The rotor core of a ten-pole servo motor is a stack 32 mm long; you are designing its sheet. At 64 sheets a motor we need 3.84 million a year.

From the shaft's axis outward: the shaft seat is knurled, 32.04 mm, and the core is pressed on. Ten flat-bottomed magnets, 22 mm wide and 4.4 mm thick in the middle, stand round it in each of two rows. Their crowns must lie at 42 mm radius, inside a stator bore of 43 mm radius. They are glued, and must be placed without a fixture for their angle.

Peak torque is 14.2 N m, top speed 3000 rpm. The passing stator teeth make the field in the core ripple. Bore and magnet seats must run true to each other.

Sixty-four sheets in 32 mm gives 0.5 mm each. I use M400-50A, whose silicon and thin section keep eddy currents from the ripple small.

The outline is ten flats at 37.6 mm from the axis, which puts a 4.4 mm magnet's crown at 42 mm. Between the flats stand nibs 0.8 mm high. They leave each magnet 0.1 mm of play a side, so they place it by themselves. They also back up the glue: at peak torque each of 20 magnets pushes sideways with 14.2 / 0.0376 / 20 = 19 N.

The 32 mm bore gives 0.04 mm of press on the knurl. One compound die cuts bore and flats in the same stroke, so they can't shift against each other. From bore to flat there are 21.6 mm of steel, left solid.

The part in CadQuery (millimetres):

```python
"""Rotor lamination."""

import math
import cadquery as cq

CORE_SEAT = 32
SHEET_T = 0.5
POLES = 10
CORE_FLAT = 37.6
MAGNET_W = 22


def swung(point, angle):
    c, s = math.cos(math.radians(angle)), math.sin(math.radians(angle))
    return point[0] * c - point[1] * s, point[0] * s + point[1] * c


def rotor_outline():
    """Ten flats for the magnets, with a nib between each two that places them."""
    nib = CORE_FLAT * math.tan(math.pi / POLES)
    pole = [(CORE_FLAT + 0.8, -MAGNET_W / 2 - 0.1), (CORE_FLAT, -MAGNET_W / 2 - 0.1), (CORE_FLAT, MAGNET_W / 2 + 0.1), (CORE_FLAT + 0.8, MAGNET_W / 2 + 0.1)]
    assert nib > MAGNET_W / 2 + 0.5
    return [swung(p, k * 360 / POLES) for k in range(POLES) for p in pole]


# without the dimples that interlock the stack
result = (
    cq.Workplane("XY")
    .polyline(rotor_outline())
    .close()
    .circle(CORE_SEAT / 2)
    .extrude(SHEET_T)
)
```
